This case carries every part of a bench stirrer and keeps spills off its mains wiring; 8,000 a year, ethanol-wiped. Origin: bench, plate axis; x right, y rearward. A 135 mm plate (underside z 77, 40 N load) screws on from below at three points on a 100 mm circle, one at x 50, with a foam gasket 110 to 124 mm across beneath it, over a rotor of 34.2 mm radius whose motor hangs at (±38, ±20), z 53. A 3 mm base closes z 6 to 9, with M4 screws at (±64, −98), (±55, 22); the power board hangs at z 42, screws at x −62.5, 23, 62.5, y −67, −33. A 30° panel rising from y −128, z 41.5 covers a board 10.5 mm beneath, with a 30 × 14 display centred 30.5 right and 40 upslope and, 33.5 right and 19.5 upslope, a 7 mm bush; measured likewise, the board's screws are at (−13.5, 14), (−13.5, 41), (48, 14), (53.5, 41), and a 0.65 mm film, the overlay, lies in the panel and seals the display's window. Walls of 2 to 3 mm take a 19.8 × 13 switch (left, y −81, z 24) and a 27.4 × 31.4 inlet (rear, x −34, z 33); a 12 × 18 rod socket at (60, 61) sees 7 N, 400 mm up.

Mains inside and a complex top call for flame-retardant ABS, and 8,000 a year carries an injection mould. Walls are 2.5 mm, inside the snap range of switch and inlet. Everything draws vertically except those two openings, which need slides, and the holes square to the panel, which are drilled in a jig.

The plate sits on a seat 129 mm across, raised 2.5 mm above the deck so that liquid runs away from the opening. That opening is 72 mm, which leaves the rotor 1.8 mm all round. Toward the front the deck falls to a trough that drains at both flanks, and a ridge shields the panel. A dam 2.5 mm high rings the bush with 0.3 mm of play.

The rod's boss has 2.5 mm of wall round the insert and a closed floor. It joins the rear wall, and a rib ties it to the flank. The base lies flush in a 3 mm rebate.

The part in build123d (millimetres):

```python
"""Housing."""

from functools import cache
from math import cos, radians, tan
from build123d import *

WIDTH, FRONT, REAR = 150, -130, 71
RIM_Z, DECK_Z, CREASE_Z = 6, 68, 54
FRONT_R, REAR_R, EDGE_R = 25, 5, 1
WALL, DRAFT, CORE_DRAFT = 2.5, 1, 0.5
BEVEL, BEVEL_TURN, BEVEL_KNEE = 20, 4.5, -62  # the flanks' lean, and how and where they start to close in
BEVEL_FRONT, BEVEL_REAR = -124, 74.5  # the flanks' plan at the height of the crease
BEVEL_FRONT_R, BEVEL_KNEE_R, BEVEL_REAR_R = 20, 400, 13
PANEL_Y, PANEL_Z, PANEL_SLOPE = -128, 41.5, 30
RIDGE_Y, RIDGE_R = -76, 10
TROUGH_Y, TROUGH_Z, TROUGH_R = -58.5, 55, 7
KNEE_Y, KNEE_R = -15, 180
SEAT_D, SEAT_Z, OPENING_D = 129, 70.5, 72  # raised seat under the plate
BOSS_D, PILOT_D, SCREW_HOLE, RIB = 6, 2.3, 3.2, 1.2  # for 2.9 mm tapping screws
POST_D, POST_RIB_Z = 10, 34
POST_BORE = 5.6
POSTS = [(side * x, y) for x, y in ((64, -98), (55, 22)) for side in (-1, 1)]
RECESS_W, RECESS_LOW, RECESS_HIGH, RECESS_DEPTH = 117, 7, 49.5, 0.8
RECESS_R, RECESS_TOP_R = 22, 1.3
WINDOW_AT, WINDOW, WINDOW_R = (28.5, 39), (40.5, 15), 0.5
KNOB_AT = (33.5, 19.5)
DAM_D, DAM_BORE, DAM_TOP = 9.8, 7.6, 2.5  # stands inside the knob's skirt and leads spills past the bush
GASKET_BORE = 110
GASKET_SINK = 0.5
PLATE_SCREWS = PolarLocations(50, 3).locations
ROD_AT = (60, 61)
INSERT_D = 12
INSERT_L = 18
INSERT_PROUD = 0.3
ROD_HOLE = 10.2
SOCKET_DEPTH = 19.5
MOTOR_Z = 52
BRACKET = (92, 56, 2)
MOUNT_PITCH = (76, 40)
GROMMET_WAIST = 9
GROMMET_BORE = 6
GROMMET_SET = 5.4
BASE_T = 3
LIP = 1.3
SWITCH_Y = -81
SWITCH_Z = 24
SWITCH_HOLE = (19.8, 13)
INLET_X, INLET_Z, INLET_HOLE = -34, 33, (27.4, 31.4)  # fused IEC 60320 C14 inlet
BOARD_T = 1.6
CONTROL_AT, CONTROL_DEPTH = (20, 29), 10.5
CONTROL_HOLES = [(-33.5, -15), (-33.5, 12), (28, -15), (33.5, 12)]  # the bosses lie behind the overlay
CONTROL_BOSS_D, CONTROL_PILOT_L, DRILL_POINT = 5.8, 7, 0.7
POWER_Y = -50
POWER_Z = 42
POWER_HOLES = [(x, y) for x in (-62.5, 23, 62.5) for y in (-17, 17)]  # the middle pair bears the push of the plugs
UP, DOWN = (Align.CENTER, Align.CENTER, Align.MIN), (Align.CENTER, Align.CENTER, Align.MAX)
LEAN, CORE_LEAN = tan(radians(DRAFT)), tan(radians(CORE_DRAFT))
BASE_Z = RIM_Z + BASE_T
MOUNT_Z = MOTOR_Z + BRACKET[2] / 2
MOUNTS = GridLocations(*MOUNT_PITCH, 2, 2).locations
ROD = Pos(*ROD_AT, DECK_Z + INSERT_PROUD)
PANEL = Plane((0, PANEL_Y, PANEL_Z), x_dir=(1, 0, 0)).rotated((PANEL_SLOPE, 0, 0))
KNOB = PANEL.location * Pos(*KNOB_AT)
CONTROL = PANEL.location * Pos(*CONTROL_AT, -CONTROL_DEPTH - BOARD_T)
POWER = Pos(0, POWER_Y, POWER_Z) * Rot(180, 0, 0)
CONTROL_BOSSES = [CONTROL * Pos(*at, BOARD_T) for at in CONTROL_HOLES]
SWITCH = Plane((-WIDTH / 2 + (SWITCH_Z - RIM_Z) * LEAN, SWITCH_Y, SWITCH_Z), x_dir=(0, -1, 0), z_dir=(-1, 0, LEAN)).location
INLET = Plane((INLET_X, REAR - (INLET_Z - RIM_Z) * LEAN, INLET_Z), x_dir=(-1, 0, 0), z_dir=(0, 1, LEAN)).location


def plan(inset):
    """The housing's outline at its rim."""
    with BuildSketch() as outline:
        with Locations((0, (FRONT + REAR) / 2)):
            Rectangle(WIDTH - 2 * inset, REAR - FRONT - 2 * inset)
        fillet(outline.vertices().group_by(Axis.Y)[0], FRONT_R - inset)
        fillet(outline.vertices().group_by(Axis.Y)[-1], REAR_R - inset)
    return outline.sketch


def bevel_plan(inset):
    """The bevelled flanks, carried down to the rim. They close in toward the front, so the crease falls there."""
    spread = (CREASE_Z - RIM_Z) * tan(radians(BEVEL)) - inset / cos(radians(BEVEL))
    side, front = WIDTH / 2 - (CREASE_Z - RIM_Z) * LEAN + spread, BEVEL_FRONT - spread
    half = [(side - (BEVEL_KNEE - front) * tan(radians(BEVEL_TURN)), front), (side, BEVEL_KNEE), (side, BEVEL_REAR + spread)]
    with BuildSketch() as outline:
        Polygon(*half, *[(-x, y) for x, y in reversed(half)], align=None)
        fillet(outline.vertices().group_by(Axis.Y)[1], BEVEL_KNEE_R + spread)
        fillet(outline.vertices().group_by(Axis.Y)[0], BEVEL_FRONT_R + spread)
        fillet(outline.vertices().group_by(Axis.Y)[-1], BEVEL_REAR_R + spread)
    return outline.sketch


def profile(inset):
    """The side view: panel, ridge, drain trough and deck."""
    panel = [(y, PANEL_Z + (y - PANEL_Y) * tan(radians(PANEL_SLOPE))) for y in (FRONT - 10, RIDGE_Y)]
    with BuildSketch() as side:
        Polygon((FRONT - 10, 0), (REAR + 10, 0), (REAR + 10, DECK_Z), (KNEE_Y, DECK_Z), (TROUGH_Y, TROUGH_Z), *reversed(panel), align=None)
        for y, radius in ((RIDGE_Y, RIDGE_R), (TROUGH_Y, TROUGH_R), (KNEE_Y, KNEE_R)):
            fillet(side.vertices().filter_by_position(Axis.X, y - 0.1, y + 0.1), radius)
        if inset:
            offset(amount=-inset, kind=Kind.INTERSECTION)
    return side.sketch


@cache
def form(inset):
    """The housing as a solid, inset from its outer faces, with the round seat of the plate."""
    with BuildPart() as body:
        with BuildSketch(Plane.XY.offset(RIM_Z)):
            add(plan(inset))
        extrude(amount=SEAT_Z, taper=DRAFT)
        with BuildSketch(Plane.XY.offset(RIM_Z)):
            add(bevel_plan(inset))
        extrude(amount=SEAT_Z, taper=BEVEL, mode=Mode.INTERSECT)
        with BuildSketch(Plane.YZ):
            add(profile(inset))
        extrude(amount=WIDTH, both=True, mode=Mode.INTERSECT)
        top = [edge for face in body.faces() if face.normal_at().Z > 0.6 for edge in face.edges()]
        fillet([edge for edge in top if top.count(edge) == 1], EDGE_R)
        with Locations((0, 0, SEAT_Z - inset)):
            Cone(SEAT_D / 2 - inset + 20 * LEAN, SEAT_D / 2 - inset, 20, align=DOWN)
    return body.part


def recess(inset):
    with BuildSketch() as outline:
        with Locations((0, (RECESS_LOW + RECESS_HIGH) / 2)):
            Rectangle(RECESS_W - 2 * inset, RECESS_HIGH - RECESS_LOW - 2 * inset)
        fillet(outline.vertices().group_by(Axis.Y)[0], RECESS_R - inset)
        fillet(outline.vertices().group_by(Axis.Y)[-1], RECESS_TOP_R - inset)
    return outline.sketch


def pin(d, length):
    """A boss or core pin that stands on its end of diameter d and has draft; a negative length narrows it."""
    return Solid.make_cone(d / 2, d / 2 + length * CORE_LEAN, abs(length))


def rib(length, thickness, height):
    """A drafted rib that stands on its free edge, along x from the origin."""
    with BuildPart() as web:
        with BuildSketch(Plane.YZ):
            Trapezoid(thickness, height, 90 + CORE_DRAFT, align=(Align.CENTER, Align.MIN))
        extrude(amount=length)
    return web.part


def panel_boss():
    """A boss square to the panel, whose uphill side stands upright to leave the mould."""
    with BuildPart() as boss:
        for z, length, d in ((0, 0.2, CONTROL_BOSS_D), (CONTROL_DEPTH, CONTROL_DEPTH * tan(radians(PANEL_SLOPE + 2)), CONTROL_BOSS_D + 0.2)):
            with BuildSketch(Plane.XY.offset(z)):
                with Locations((0, length / 2)):
                    SlotCenterToCenter(length, d, rotation=90)
        loft()
    return boss.part


drilled = True

mount_z = MOUNT_Z - GROMMET_SET / 2
power_bosses = [POWER * Pos(*at) * Rot(180, 0, 0) for at in POWER_HOLES]
socket = Pos(*ROD_AT, DECK_Z - SOCKET_DEPTH - WALL)
flare, dam_h = tan(radians(PANEL_SLOPE + 2)), DAM_TOP + RECESS_DEPTH
with BuildPart() as inside:
    for x, y in POSTS:
        add(Pos(x, y, BASE_Z) * pin(POST_D, SEAT_Z))
        add(Pos(x, y, POST_RIB_Z) * Rot(0, 0, 180 * (x < 0)) * rib(WIDTH / 2 - abs(x), RIB, SEAT_Z - POST_RIB_Z))
    with Locations(*power_bosses):
        add(pin(BOSS_D, SEAT_Z - POWER_Z))
    with Locations(*CONTROL_BOSSES):
        add(panel_boss())
    with Locations(*MOUNTS):
        add(Pos(0, 0, mount_z) * pin(GROMMET_BORE, GROMMET_SET))
        add(Pos(0, 0, mount_z + GROMMET_SET) * pin(GROMMET_WAIST, SEAT_Z - MOUNT_Z))
    add(socket * pin(INSERT_D + 2 * WALL, SOCKET_DEPTH + WALL))  # the rod's boss joins the rear wall, and a rib ties it to the flank
    add(socket * rib(WIDTH / 2 - ROD_AT[0], RIB, SOCKET_DEPTH + WALL))
    add(form(WALL / 2), mode=Mode.INTERSECT)
with BuildPart() as housing:
    add(form(0))
    add(form(WALL), mode=Mode.SUBTRACT)
    add(inside.part)
    with BuildSketch(Plane.XY.offset(RIM_Z)):  # rebate for the base
        add(plan(LIP))
    extrude(amount=BASE_T, taper=DRAFT, mode=Mode.SUBTRACT)
    with BuildSketch(Plane.XY.offset(SEAT_Z)):  # shelf for the gasket
        Circle(SEAT_D / 2 + 0.5)
        Circle(GASKET_BORE / 2 - 0.2, mode=Mode.SUBTRACT)
    extrude(amount=-GASKET_SINK, mode=Mode.SUBTRACT)
    with BuildSketch(Plane.XY.offset(SEAT_Z)):
        Circle(OPENING_D / 2)
        with Locations(*PLATE_SCREWS):
            Circle(SCREW_HOLE / 2)
    extrude(amount=-WALL, mode=Mode.SUBTRACT)
    with BuildSketch(PANEL):  # the walls of recess, dam and window slope, to leave the mould upward
        add(recess(0))
    extrude(amount=-RECESS_DEPTH, taper=PANEL_SLOPE + 2, mode=Mode.SUBTRACT)
    with BuildSketch(PANEL.offset(-RECESS_DEPTH)):
        with Locations(WINDOW_AT):
            RectangleRounded(*WINDOW, WINDOW_R)
    extrude(amount=WALL, dir=(0, 0, -1), mode=Mode.SUBTRACT)
    with Locations(KNOB * Pos(0, 0, DAM_TOP)):
        Cone(DAM_D / 2 + dam_h * flare, DAM_D / 2, dam_h, align=DOWN)
        with Locations((0, 0, -WALL)):
            Cone(DAM_BORE / 2 + dam_h * flare, DAM_BORE / 2, dam_h, align=DOWN, mode=Mode.SUBTRACT)
    for place, hole in ((SWITCH, SWITCH_HOLE), (INLET, INLET_HOLE)):
        with Locations(place):
            Box(*hole, 3 * WALL, mode=Mode.SUBTRACT)
    with Locations(ROD * Rot(180, 0, 0)):  # a blind seat, so that no spill gets in; its step stops the insert
        add(pin(INSERT_D - 0.08, -INSERT_L), mode=Mode.SUBTRACT)
        add(pin(ROD_HOLE + 0.5, -SOCKET_DEPTH - INSERT_PROUD), mode=Mode.SUBTRACT)
    for x, y in POSTS:  # seats for M4 inserts, cored on to the wall
        add(Pos(x, y, BASE_Z) * pin(POST_BORE, BASE_Z - SEAT_Z) & form(WALL), mode=Mode.SUBTRACT)
    for place in (*power_bosses, *[mount * Pos(0, 0, mount_z) for mount in MOUNTS]):
        add(place * pin(PILOT_D, -10 * PILOT_D) & form(WALL), mode=Mode.SUBTRACT)
    if drilled:  # the holes square to the panel, which no core can draw
        with Locations(*CONTROL_BOSSES):
            Cylinder(PILOT_D / 2, CONTROL_PILOT_L, align=UP, mode=Mode.SUBTRACT)
            with Locations((0, 0, CONTROL_PILOT_L)):
                Cone(PILOT_D / 2, 0, DRILL_POINT, align=UP, mode=Mode.SUBTRACT)
        with Locations(KNOB * Pos(0, 0, DAM_TOP)):
            Cylinder(DAM_BORE / 2, dam_h, align=DOWN, mode=Mode.SUBTRACT)

result = housing.part
```
